- Holds the moving end of a cable conduit on the vertical slide of an engraving head.
- Datum: the slide's front face, level with a plane 1 mm above the spindle motor's top; x right, z up.
- Slide: two M5 threads at x = ±20, z = 50. Its upper edge is at z = 59.
- Spindle motor: fills the space below z = -1 and out to 104 mm in front of the slide. Two water fittings stand on it, from x = 42 to the right.
- Cover: a fixed sheet in front of the slide, its inside 11.5 mm from the slide's face. With the slide fully up, it reaches down to z = 16.
- Conduit: 28 mm diameter, its axis 117 mm in front of the slide, leaning 18 degrees to the right as it rises. Its strap lies flat against a surface 103 mm in front of the slide and has two M4 screws, at x = 22, z = 21 and x = -21.5, z = 35.
- Load: 30 N in any direction, reversing as the slide moves 200 mm.
- 120 a year; mist and chips.

The conduit has to be held in front of a motor that fills the way to it, so the bracket bridges the motor. It is a U of 3 mm DC01 sheet, 64 mm wide: a rear leg on the slide, a floor 1 mm above the motor, and a front leg behind the conduit.

Laser cutting and two folds make it. The 64 mm width takes both pairs of screws and stays 10 mm clear of the water fittings.

The rear leg is 59 mm high and ends level with the slide. With its 5 mm screw heads it takes 8 mm, and so passes behind the cover with 3.5 mm to spare. The front leg needs only 43 mm. Its two holes are set at 18 degrees, so the strap follows the conduit's lean while the sheet itself stays square. They hold M4 clinch nuts, so the strap is screwed on from the front.

With 30 N at 117 mm, the floor's bend at the slide sees 3,510 / 96 = 37 MPa. When the load pulls upward, the rear leg carries the same moment up to its screws, where the two 5.5 mm holes leave 53 mm of width: 3,510 / 79.5 = 44 MPa. Both are low enough for a reversing load. The bracket is powder coated.

The model, in build123d:

```python
"""Conduit bracket. Reaches from the slide's face over the spindle, and holds the conduit's moving end."""

from math import radians, tan
from build123d import *

RIGHT = (1, 0, 0)
FRONT = (0, -1, 0)
BACK = (0, 1, 0)
BOTH = (-1, 1)
CLEAR = {3: 3.4, 4: 4.5, 5: 5.5, 6: 6.6, 8: 9, 10: 11, 12: 13.5}  # ISO 273 medium
CLINCH_HOLE = 5.4  # self-clinching nut M4
SHEET, PLATE = 1.5, 3
BEND_R = {SHEET: 2, PLATE: 4}
WELD_GAP = 0.2  # at folded corners
GUIDE_20 = dict(rail_w=20, rail_h=17.5, sunk=8.5, screw=5, w=44, h=30, gap=4.6, steel=50.5, cap=13.5, holes=(36, 32), thread=6.5)
AXIS_H, HOUSING_H = 35, 30  # the slide's ball screw: from its seat to its axis, and from there to the slide's back
SADDLE_BACK = 702
SADDLE_FLOOR = 20
SADDLE_T = SADDLE_FLOOR + AXIS_H + HOUSING_H - GUIDE_20["h"]
Z_SEAT = SADDLE_BACK - SADDLE_T
SLIDE_T = 20
SLIDE_FACE = Z_SEAT - GUIDE_20["h"] - SLIDE_T
CONDUIT_D = 28
CONDUIT_Y = 480
CONDUIT_END = (-18, 1318)
CONDUIT_LEAN = 18
STAY_X, STAY_Z, STAY_W, STAY_LEGS, STAY_SCREWS = -14, 1303, 64, (43, 59), [(x * 20, 50) for x in BOTH]  # the conduit's bracket
STRAP_RISE = 14
STRAP_SCREWS = [(x * 23, 0) for x in BOTH]


def span(size, middle=0):
    return middle - size / 2, middle + size / 2


def on_y(y, points):
    return [(x, y, z) for x, z in points]


def spots(points, out):
    """A place at each point, with z along out."""
    return [Plane(p, z_dir=out).location for p in points]


def prism(plane, outline, depth, r=0, mode=Mode.ADD, taper=0):
    """An anticlockwise outline, extruded."""
    with BuildSketch(plane) as sketch:
        Polygon(*outline, align=None)
        if r:
            fillet(sketch.vertices(), r)
    extrude(sketch.sketch, depth, mode=mode, taper=taper)


def hole(points, out, d, depth):
    """Holes into a face that looks along out."""
    with Locations(*spots(points, out)):
        Cylinder(d / 2, depth, align=(Align.CENTER, Align.CENTER, Align.MAX), mode=Mode.SUBTRACT)


def setback(angle=90, t=SHEET):
    """From a bend's sharp corner to the start of its radius, on the sheet's z = 0 face."""
    return (BEND_R[t] + t * (angle > 0)) * tan(radians(abs(angle) / 2))


def flange(plane, a, b, angle, length, t=SHEET, wider=(0, 0), outline=None):
    """Folds a leaf from the edge a-b of a sheet that lies to its left. Gives the leaf's plane: x from b to a, y outward."""
    a, b = plane.from_local_coords(a), plane.from_local_coords(b)
    along, normal, width = (a - b).normalized(), plane.z_dir, (a - b).length
    centre = b + normal * (t + BEND_R[t] if angle > 0 else -BEND_R[t])
    with BuildSketch(Plane(b, along, along.cross(normal))) as edge:
        Rectangle(width, t, align=Align.MIN)
    revolve(edge.sketch, Axis(centre, along if angle > 0 else -along), abs(angle))
    turn = Axis((0, 0, 0), along)
    leaf = Plane(centre + (b - centre).rotate(turn, angle), along, normal.rotate(turn, angle))
    prism(leaf, outline or [(-wider[0], 0), (width + wider[1], 0), (width + wider[1], length), (-wider[0], length)], t)
    return leaf


def pan(plane, xs, ys, heights, t=SHEET):
    """A sheet with walls folded up on its -y, +x, +y and -x sides (outside sizes); where two walls meet, the corner is TIG welded."""
    back = [setback(90, t) if h else 0 for h in heights]
    x0, x1, y0, y1 = xs[0] + back[3], xs[1] - back[1], ys[0] + back[0], ys[1] - back[2]
    outline = [(x0, y0), (x1, y0), (x1, y1), (x0, y1)]
    prism(plane, outline, t)
    reach = [BEND_R[t] - WELD_GAP if h else 0 for h in heights]
    return [h and flange(plane, outline[k], outline[(k + 1) % 4], 90, h - back[k], t, (reach[(k + 1) % 4], reach[k - 1])) for k, h in enumerate(heights)]


STRAP_SEAT = Plane((CONDUIT_END[0], CONDUIT_Y + CONDUIT_D / 2, CONDUIT_END[1]), RIGHT, FRONT).location * Rot(0, 0, -CONDUIT_LEAN) * Pos(0, STRAP_RISE)


def at(frame, *point):
    return (frame * Pos(*point)).position


seats = [at(STRAP_SEAT, *screw) - (STAY_X, SLIDE_FACE, STAY_Z) for screw in STRAP_SCREWS]
with BuildPart() as p:
    pan(Plane.XY, span(STAY_W), (seats[0].Y, 0), (STAY_LEGS[0], 0, STAY_LEGS[1], 0), PLATE)
    hole(on_y(0, STAY_SCREWS), BACK, CLEAR[5], PLATE)
    hole(seats, FRONT, CLINCH_HOLE, PLATE)

result = p.part
```
